A robot's wrist comes off as a unit, so the drive to its bending axis needs a short shaft of its own that plugs onto the forearm's. It carries 8 N m at peak, both ways, at 4,560 rpm.

Count from the wall that holds the front bearing; negative is toward the forearm.

- Front bearing: 12 mm bore, from 0 to 6.
- Gear: 12 mm bore, 4 mm key, from −14 to 0. An M5 screw with a washer, at the front end, clamps gear and bearing.
- Rear bearing: 15 mm bore, from −103.5 to −98.5. Behind it a 15 mm lip seal, from −109.5 to −104.5. Both sit in an outer tube that slides on from the rear after the shaft is in. The tube drives another axis, and turns at up to 4,790 rpm either way.
- Coupling sleeve: module 0.7, 19 teeth, 51 mm long, centred at −193, with 0.5 mm of float each way. The forearm's shaft ends at −194.

Yearly need: 1,500.

The order of assembly shapes this shaft. The outer tube brings its bearing and seal over the rear end, so nothing there may be thicker than the 15 mm they run on. The spline is 14.65 mm over its tips and passes through the bearing. The seal's lip is narrower than 15 mm, though, and bare teeth or a square edge at the neck's far end would cut it. That edge is therefore rounded by 0.2 mm. For assembly, a split plastic ring fills the neck and a sleeve of 0.1 mm steel foil covers ring and spline; at 14.85 mm it still passes through the bearing. Behind the spline the sleeve tapers to 13 mm, so that the lip rides up on it and doesn't meet the foil's edge.

The shaft is turned from 42CrMo4, with ground journals. That alone is too soft for the seal: shaft and tube can turn against each other at 9,350 rpm, which rubs the lip at 7.3 m/s. From −112 to −96 the 15 mm length is therefore induction-hardened to 55 HRC and then plunge ground. The 15 mm length runs without a step from the coupling to the gear, where its end is the shoulder that gear and bearing are clamped against. Beyond it a 12 mm journal ends at 5.5 mm, half a millimetre inside the bearing, so the washer presses on the bearing's ring.

The spline is 14 mm long. An 11.4 mm neck behind it gives the hob 11 mm to run out, and the neck's far end is the shoulder that limits the sleeve's float. Its rounded edge leaves it flat out to 14.6 mm, which still stops the coupling sleeve with its 14.5 mm mouth.

At 8 N m the key pushes with 8 / 0.006 = 1.3 kN, about 80 MPa on the side of its seat.

The model, in build123d:

```python
"""J5 quill: the short shaft to the bending axis, J5. It lies along z, front end up; the wall that holds the front bearing is at z = 923."""

import math
from collections import namedtuple
from build123d import *

FOREARM = 1016
FIT = 0.04  # play of a spigot in its seat
BOND = 0.03  # play of a bearing that is set in retaining compound
SHIM = 0.5  # middle of the shims that set a bevel mesh and its shaft's end play
LEAD, SMALL_LEAD = 0.5, 0.3  # lead-in chamfers
PITCH = {4: 0.7, 5: 0.8, 6: 1, 8: 1.25, 10: 1.5, 12: 1.75, 16: 2, 20: 2.5}
TAP_DRILL = {4: 3.3, 5: 4.2, 6: 5, 8: 6.8, 10: 8.5, 12: 10.2, 16: 14, 20: 17.5}
DRILL_POINT = 140
O = (0, 0)


def polar(r, angle, centre=O):
    return (centre[0] + r * math.cos(math.radians(angle)), centre[1] + r * math.sin(math.radians(angle)))


def circle_of(count, pcd, first=0, centre=O, without=()):
    return [polar(pcd / 2, first + k * 360 / count, centre) for k in range(count) if k not in without]


def corners(a0, a1, b0, b1):
    return [(a0, b0), (a1, b0), (a1, b1), (a0, b1)]


Reducer = namedtuple("Reducer", "name ratio kg axis d spigot body carrier bore back seat heads rim nose out bolt bolts out_bolts")
HUB_GROUPS = (30, 150, 270)
REDUCERS = {
    "J1": Reducer("hollow cycloidal reducer, RV-200C class, 1960 N m", 34.86, 55.6, "Z", 345, 276, 300, 250, 80, 278, 268, 238, 178, 174, 167,
                  12, circle_of(10, 316, 27), {16: circle_of(9, 190)}),
    "J2": Reducer("cycloidal reducer, RV-320E class, 3136 N m", 129, 44.3, "Y", 325, 270, 276, 235, 46, 5, 55, 80, 80, 93, 125,
                  12, circle_of(16, 302, 11.25), {10: [polar(100, g + 13 * k) for g in HUB_GROUPS for k in range(-2, 3)],
                                                  16: [polar(76, g + k) for g in HUB_GROUPS for k in (-11, 11)]}),
    "J3": Reducer("hollow cycloidal reducer, RV-120C class, 1176 N m", 36.75, 19.5, "Y", 250, 196, 204, 170, 55, 80, 95, 125, 125, 146, 155,
                  8, circle_of(12, 228), {10: circle_of(12, 130, 15)}),
    # Its main bearing carries the forearm: 810 N m at rest with the full load, against 2,000 allowed, and 4,000 in an emergency stop.
    "J4": Reducer("hollow cycloidal reducer, TwinSpin TS 170 H class, 420 N m, tilting 2000 N m", 69, 11.6, "X", 180, 138, 148, 120, 42, 145, 155, 185, 185, 215, 221,
                  6, circle_of(12, 164, 15), {8: circle_of(12, 80, 15)}),
    # A solid-type unit, of which only the input gear is bored, for the cross shaft.
    "J5": Reducer("compact cycloidal reducer, RV-N class, 146 mm, 265 N m", 41, 4.6, "Y", 146, 112, 118, 100, 26, 36, 32, 16, 16, -10, -16,
                  5, circle_of(16, 133, 11.25, without=(7, 8)), {8: circle_of(8, 78, 22.5)}),
    "J6": Reducer("cycloidal reducer 124 mm, 167 N m", 81, 2.6, "Z", 124, 88, 124, 80, 13, -110, -116, -136, -136, -136, -154,
                  5, circle_of(12, 110, 15, without=(8, 9)), {6: circle_of(12, 50, 15)}),
}
R1, R2, R3, R4, R5, R6 = REDUCERS.values()
Gear = namedtuple("Gear", "module teeth")
WRIST_GEAR = Gear(1.5, 40)
BACKLASH = 0.08


def centres(a, b):
    return a.module * (a.teeth + b.teeth) / 2


OFFSET = centres(WRIST_GEAR, WRIST_GEAR)  # of the wrist motors, the lay shafts and the down shaft
STUB, SHAFT, QUILL, TUBE, BIG_TUBE = 10, 12, 15, 25, 35  # journals of the wrist's shafts and tubes
Key = namedtuple("Key", "width height depth length")  # DIN 6885, with the depth of the keyseat; the tubes take the low form, which spares their walls
KEYS = {STUB: Key(3, 3, 1.8, 12), SHAFT: Key(4, 4, 2.5, 12), **dict.fromkeys([TUBE, BIG_TUBE], Key(5, 3, 1.9, 10))}
END_SCREWS = {STUB: (4, 12, 1.6), SHAFT: (5, 15, 2)}  # thread; outside and thickness of its DIN 7349 washer
ADD, CUT = Mode.ADD, Mode.SUBTRACT
WAYS = {"+X": (1, 0, 0), "-X": (-1, 0, 0), "+Y": (0, 1, 0), "-Y": (0, -1, 0), "+Z": (0, 0, 1), "-Z": (0, 0, -1)}


def point(axis, level, place=O):
    a, b = place
    return {"X": (level, a, b), "Y": (a, level, b), "Z": (a, b, level)}[axis[-1]]


def across(axis, level):
    return {"X": Plane.YZ.offset(level), "Y": Plane.XZ.offset(-level), "Z": Plane.XY.offset(level)}[axis]


def facing(way, level, place=O):
    """A location on a face, with its z along way."""
    return Plane(point(way, level, place), (0, 1, 0) if way[1] == "X" else (1, 0, 0), WAYS[way]).location


def prism(axis, outline, lo, hi, r=0, edge=0, mode=ADD):
    """An extruded outline. r rounds its corners (a third number of a corner overrides it), edge its two rims."""
    with BuildPart(mode=Mode.PRIVATE) as feature:
        with BuildSketch(across(axis, lo)) as sketch:
            Polygon(*[p[:2] for p in outline], align=None)
            for a, b, radius in [(*p, r)[:3] for p in outline]:
                if radius:
                    fillet(sketch.vertices().sort_by_distance((a, b))[0], radius)
        extrude(amount=hi - lo, dir=WAYS["+" + axis])
        if edge:
            rims = feature.edges().group_by(Axis((0, 0, 0), WAYS["+" + axis]))
            fillet(rims[0] + rims[-1], edge)
    return add(feature.part, mode=mode)


def turned(axis, profile, place=O, mode=ADD):
    """A revolved profile of (radius, level) or (radius, level, corner radius)."""
    with BuildPart(mode=Mode.PRIVATE) as feature:
        with BuildSketch(Plane.XZ) as sketch:
            Polygon(*dict.fromkeys(p[:2] for p in profile), align=None)
            for r, level, radius in [p for p in profile if len(p) == 3]:
                fillet(sketch.vertices().sort_by_distance((r, level))[0], radius)
        revolve(axis=Axis.Z)
    return add(facing("+" + axis, 0, place) * feature.part, mode=mode)


def barrel(axis, d, lo, hi, place=O, bore=0, edge=0, mode=ADD):
    rim = [(d / 2, level, edge) if edge else (d / 2, level) for level in (lo, hi)]
    return turned(axis, [(bore / 2, lo), *rim, (bore / 2, hi)], place, mode)


Cut = namedtuple("Cut", "kind note way level places d depth inner", defaults=(0,))


def keyseat(d, z):
    width, _, depth, length = KEYS[d]
    return Cut("slot", "keyseat", "+X", d / 2, [(0, z - (length - width) / 2), (0, z + (length - width) / 2)], width, depth)


def tapped(note, way, level, places, d, depth):
    return Cut("tap", note, way, level, places, d, depth, TAP_DRILL[d])


def pilot_depth(cut):
    return cut.depth + {"tap": 2 * PITCH.get(cut.d, 0), "ream": 1, "drill": 0}[cut.kind]


def cut_profile(cut):
    r, inner, depth = cut.d / 2, cut.inner / 2, cut.depth
    if cut.kind == "spot":
        return corners(inner, r, 0, depth)
    if cut.kind in ("pocket", "register", "groove", "back"):
        return corners(inner if cut.kind == "groove" else 0, r, -depth, 0)
    if cut.kind == "seat":
        return [(0, -depth), (r, -depth), (r, -LEAD), (r + LEAD, 0), (0, 0)]
    pilot, end = inner or r, pilot_depth(cut)
    return [(0, -end - pilot / math.tan(math.radians(DRILL_POINT / 2))), (pilot, -end), (pilot, -depth), (r, -depth), (r, 0), (0, 0)]


def machine(cuts):
    tools = []
    for cut in cuts:
        if cut.kind == "flat":
            tools.append(prism(cut.way[1], cut.places, *sorted((cut.level, cut.level + sum(WAYS[cut.way]) * cut.depth)), mode=Mode.PRIVATE))
        elif cut.kind == "vee":
            start, end = (Vector(point(cut.way, cut.level, place)) for place in cut.places)
            with BuildSketch(Plane(start, WAYS[cut.way], end - start)) as section:
                Polygon((-cut.depth, 0), (0, -cut.d / 2), (0, cut.d / 2), align=None)
            tools += [extrude(section.sketch, (end - start).length),
                      facing(cut.way, cut.level, cut.places[1]) * turned("Z", [(0, -cut.depth), (cut.d / 2, 0), (0, 0)], mode=Mode.PRIVATE)]
        elif cut.kind in ("slot", "fitting slot"):
            with BuildSketch(across(cut.way[1], cut.level)) as slot:
                SlotArc(Edge.make_line(*cut.places), cut.d)
            tools.append(extrude(slot.sketch, -cut.depth, dir=WAYS[cut.way], mode=Mode.PRIVATE))
        else:
            tool = turned("Z", cut_profile(cut), mode=Mode.PRIVATE)
            tools += [facing(cut.way, cut.level, place) * tool for place in cut.places]
    if tools:
        add(tools, mode=CUT)


def stepped(outside, inside=(), lead=LEAD):
    """The two contours of a turned piece, from steps (diameter, from, to), with every outer corner chamfered."""
    def contour(steps, sign):
        points = []
        for k, (d, z0, z1) in enumerate(steps):
            r = d / 2
            proud = [not 0 <= n < len(steps) or sign * (d - steps[n][0]) > 2 * lead for n in (k - 1, k + 1)]
            points += [(r - sign * lead, z0), (r, z0 + lead)] if d and proud[0] else [(r, z0)]
            points += [(r, z1 - lead), (r - sign * lead, z1)] if d and proud[1] else [(r, z1)]
        return points
    return contour(outside, 1), contour(inside or [(0, outside[0][1], outside[-1][2])], -1)


def lathe_body(contours):
    turned("Z", contours[0] + contours[1][::-1])


def flank(module, teeth, dedendum):
    """Root, then three points of an involute flank of 20 degrees, as (radius, half the tooth's angle)."""
    pitch = module * teeth / 2
    base, root, tip = pitch * math.cos(math.radians(20)), pitch - dedendum * module, pitch + module
    involute = lambda r: math.tan(math.acos(base / r)) - math.acos(base / r)
    half = lambda r: math.degrees((math.pi * module / 2 - BACKLASH) / (2 * pitch) + involute(pitch) - involute(r))
    start = max(base, root + 0.25 * module)
    return [(root, half(start) + math.degrees(0.1 * module / root)), *[(r, half(r)) for r in (start, pitch, tip)]]


def tooth_gap(module, teeth, dedendum=1.25):
    """One side of the gap that lies on the x axis, from the root out past the tip."""
    side = [polar(r, 180 / teeth - half) for r, half in flank(module, teeth, dedendum)]
    return side + [(side[-1][0] + module / 2, side[-1][1] + module / 3)]


def gap_sketch(side, plane=Plane.XY):
    other = [(x, -y) for x, y in side]
    with BuildSketch(plane) as gap:
        with BuildLine():
            Polyline(side[1], side[0], other[0], other[1])
            ThreePointArc(*other[1:4])
            Polyline(other[3], other[4], side[4], side[3])
            ThreePointArc(*side[3:0:-1])
        make_face()
    return gap.sketch


def tip_d(gear):
    return gear.module * (gear.teeth + 2) - 0.05


def spur_teeth(gear, z0, z1):
    """Cuts the teeth; one of them lies on the x axis."""
    gap = extrude(gap_sketch(tooth_gap(*gear), Plane.XY.offset(z0)), z1 - z0, dir=(0, 0, 1), mode=Mode.PRIVATE)
    with PolarLocations(0, gear.teeth, 180 / gear.teeth):
        add(gap, mode=CUT)


ADAPTER_FLOOR = R4.out + 18
J4_SEAL = (38, 52, 7)
REAR_BEARING, FRONT_BEARING = 119, 777  # inner faces of the drive tube's bearings
WRIST_SPLIT = -134
GEAR_FLOOR = -93
KEEPER_T = 3
SPACERS = {"Bearing spacer": (TUBE, 28.5), "Quill spacer": (TUBE, 20.5), "Gear collar": (TUBE, 4.5), "Drive collar": (BIG_TUBE, 7)}  # on which tube, and how long
LAY_CARTRIDGE, QUILL_CARTRIDGE = (7 + SPACERS[name][1] + 7 for name in ("Bearing spacer", "Quill spacer"))
LAY_PLATE_T = 8
NECK_NOSE = WRIST_SPLIT + LAY_PLATE_T
NECK_SEAL, QUILL_SEAL, NECK_FLOOR = (28, 40, 7), (QUILL, 24, 5), -176
HEAD_FOOT = -107
DOWN_BEARING = -55
GEAR_WIDTH = 10
SHAFT_GEAR_LENGTH = 14
TUBE_GEAR_LENGTH, DRIVE_GEAR_LENGTH, TUBE_KEY_AT, SHAFT_KEY_AT = 13, 11, 5.5, 7.5
GEAR_COLLAR, DRIVE_COLLAR = (SPACERS[name][1] for name in ("Gear collar", "Drive collar"))  # between a shrunk-on gear and its bearing's inner ring
MITRE_BACK = -27
MITRE_FACE = -12
LAY_NEEDLE = -45
NEEDLE = 16
NEEDLE_LENGTH = 10
CLIP_GROOVE = 23.9
CLIP_SLOT = 1.3
MITRE_KEY_AT = (MITRE_BACK + MITRE_FACE) / 2
NEEDLE_SEAT = (NEEDLE, LAY_NEEDLE - NEEDLE_LENGTH - 1, LAY_NEEDLE)


def grooved(grooves):
    for root, z0, z1 in grooves:
        barrel("Z", root + 12, z0, z1, bore=root, mode=CUT)


Coupling = namedtuple("Coupling", "spline neck bore muff at")
J5_COUPLING, J6_COUPLING = Coupling(Gear(0.7, 19), 11.4, 12.5, 21, 730), Coupling(Gear(1, 32), 29, 30.2, 42, 812)
SPLINE_GAP, SPLINE_LENGTH, RUN_OUT = 1, 14, 11  # on each side of the coupling's middle
DRIVE_GEAR_AT = REAR_BEARING - 7 - DRIVE_COLLAR
TUBE_START, SHAFT_SHOULDERS, FLOAT = DRIVE_GEAR_AT - DRIVE_GEAR_LENGTH - 1, (102, 698), 1
SEAL_SLEEVE, TUBE_SEAL_FLOOR = 12, SHAFT_SHOULDERS[0] + QUILL_SEAL[2]  # the seal in the tube runs on a hardened ring, clamped between bearing and shoulder
SEAL_LAND = (J4_SEAL[0] - 0.1, ADAPTER_FLOOR - 14, ADAPTER_FLOOR + 6)  # hardened, and plunge ground within h11
REAR_GEAR, J5_QUILL_GEAR = SHAFT_SHOULDERS[0] - 6 - SHAFT_GEAR_LENGTH, FOREARM + GEAR_FLOOR - SHAFT_GEAR_LENGTH
J6_QUILL_GEAR, LAY_GEAR, LAST_GEARS = FOREARM + NECK_NOSE - KEEPER_T - SHIM, NECK_NOSE + SHAFT_GEAR_LENGTH, HEAD_FOOT + SHAFT_GEAR_LENGTH
TUBE_END, QUILL_START = J6_COUPLING.at - SPLINE_GAP, J6_COUPLING.at + SPLINE_GAP
QUILL_BEARING, QUILL_LAND, LAY_END = QUILL_START + QUILL_SEAL[2] + 1.5, FOREARM + NECK_FLOOR, NECK_NOSE - 6
QUILL_SHOULDER, QUILL_CLIP = J6_QUILL_GEAR - QUILL_CARTRIDGE, J6_QUILL_GEAR + GEAR_COLLAR + TUBE_GEAR_LENGTH
SHORT = 0.5  # a shaft ends so much inside what its screw clamps
CROSS_END, MITRE_STUB = OFFSET - MITRE_BACK + 6 - SHORT, (STUB, MITRE_BACK, MITRE_FACE - SHORT)
Shaft = namedtuple("Shaft", "outside inside cuts teeth grooves", defaults=(None, ()))


def splined(coupling, side, *grooves):
    """The spline on one side of a coupling, and the neck into which its hob runs out."""
    end, neck, shoulder = (coupling.at + side * (SPLINE_GAP + z) for z in (0, SPLINE_LENGTH, SPLINE_LENGTH + RUN_OUT))
    return (coupling.spline, *sorted((end, neck))), [(coupling.neck, *sorted((neck, shoulder))), *grooves]


def end_thread(d, way, level):
    return tapped("end screw", way, level, [O], END_SCREWS[d][0], 12)


J5_TIP, J6_TIP = tip_d(J5_COUPLING.spline), tip_d(J6_COUPLING.spline)
SHAFTS = {
    "Drive tube": Shaft([(BIG_TUBE, TUBE_START, REAR_BEARING), (J4_SEAL[0], REAR_BEARING, FRONT_BEARING - FLOAT), (BIG_TUBE, FRONT_BEARING - FLOAT, TUBE_END - 20), (J6_TIP, TUBE_END - 20, TUBE_END)],
                        [(24 + BOND, TUBE_START, TUBE_SEAL_FLOOR), (22, TUBE_SEAL_FLOOR, SHAFT_SHOULDERS[1] - FLOAT), (24 + FIT, SHAFT_SHOULDERS[1] - FLOAT, TUBE_END)],
                        [keyseat(BIG_TUBE, DRIVE_GEAR_AT - TUBE_KEY_AT)], *splined(J6_COUPLING, -1, SEAL_LAND)),
    "Drive shaft": Shaft([(SHAFT, REAR_GEAR + SHORT, SHAFT_SHOULDERS[0] + SEAL_SLEEVE), (19, SHAFT_SHOULDERS[0] + SEAL_SLEEVE, SHAFT_SHOULDERS[1]),
                          (QUILL, SHAFT_SHOULDERS[1], J5_COUPLING.at - 20), (J5_TIP, J5_COUPLING.at - 20, J5_COUPLING.at - SPLINE_GAP)],
                         [], [keyseat(SHAFT, REAR_GEAR + SHAFT_KEY_AT), end_thread(SHAFT, "-Z", REAR_GEAR + SHORT)], *splined(J5_COUPLING, -1)),
    "J5 quill": Shaft([(J5_TIP, J5_COUPLING.at + SPLINE_GAP, J5_COUPLING.at + 20), (QUILL, J5_COUPLING.at + 20, J5_QUILL_GEAR), (SHAFT, J5_QUILL_GEAR, FOREARM + GEAR_FLOOR + 6 - SHORT)],
                      [], [keyseat(SHAFT, J5_QUILL_GEAR + SHAFT_KEY_AT), end_thread(SHAFT, "+Z", FOREARM + GEAR_FLOOR + 6 - SHORT)], *splined(J5_COUPLING, 1)),
    "J6 quill": Shaft([(J6_TIP, QUILL_START, QUILL_LAND), (NECK_SEAL[0], QUILL_LAND, QUILL_SHOULDER), (TUBE, QUILL_SHOULDER, QUILL_CLIP + 4)],
                      [(24 + BOND, QUILL_START, QUILL_BEARING + 5), (21, QUILL_BEARING + 5, QUILL_BEARING + 6), (16.5, QUILL_BEARING + 6, QUILL_CLIP + 4)],
                      [keyseat(TUBE, J6_QUILL_GEAR + GEAR_COLLAR + TUBE_KEY_AT)], *splined(J6_COUPLING, 1, (CLIP_GROOVE, QUILL_CLIP, QUILL_CLIP + CLIP_SLOT))),
    "Lay shaft": Shaft([(SHAFT, LAY_END + SHORT, LAY_GEAR), (QUILL, LAY_GEAR, NEEDLE_SEAT[1] - 1), (SHAFT, NEEDLE_SEAT[1] - 1, MITRE_BACK), MITRE_STUB], [],
                       [keyseat(SHAFT, LAY_GEAR - SHAFT_KEY_AT), keyseat(STUB, MITRE_KEY_AT), end_thread(SHAFT, "-Z", LAY_END + SHORT), end_thread(STUB, "+Z", MITRE_STUB[2])]),
    "Cross shaft": Shaft([(STUB, -CROSS_END, MITRE_FACE - OFFSET), (SHAFT, MITRE_FACE - OFFSET, OFFSET - MITRE_FACE), (STUB, OFFSET - MITRE_FACE, CROSS_END)], [],
                         [keyseat(STUB, MITRE_KEY_AT - OFFSET), keyseat(STUB, OFFSET - MITRE_KEY_AT), end_thread(STUB, "-Z", -CROSS_END), end_thread(STUB, "+Z", CROSS_END)]),
    "Down shaft": Shaft([(SHAFT, HEAD_FOOT - 6, HEAD_FOOT), (15, HEAD_FOOT, LAST_GEARS - GEAR_WIDTH), (tip_d(WRIST_GEAR), LAST_GEARS - GEAR_WIDTH, LAST_GEARS), (28.5, LAST_GEARS, DOWN_BEARING - 7),
                         (TUBE, DOWN_BEARING - 7, DOWN_BEARING), (14, DOWN_BEARING, MITRE_BACK), MITRE_STUB], [],
                        [keyseat(STUB, MITRE_KEY_AT), end_thread(STUB, "+Z", MITRE_STUB[2])], (WRIST_GEAR, LAST_GEARS - GEAR_WIDTH, LAST_GEARS)),
}


def shaft_blank(name):
    return stepped(*SHAFTS[name][:2], SMALL_LEAD)


name = "J5 quill"
LIP_ROUND = 0.2  # on the edge at the neck's far end, over which the seal's lip slides
# From z = 811 to 827, under the seal and the bearing, the shaft is induction-hardened to 55 HRC and then plunge ground

with BuildPart() as piece:
    lathe_body(shaft_blank(name))
    grooved(SHAFTS[name].grooves)
    fillet(piece.edges().sort_by_distance((0, QUILL / 2, SHAFTS[name].grooves[0][2]))[0], LIP_ROUND)
    machine(SHAFTS[name].cuts)
    if SHAFTS[name].teeth:
        spur_teeth(*SHAFTS[name].teeth)

result = piece.part
```
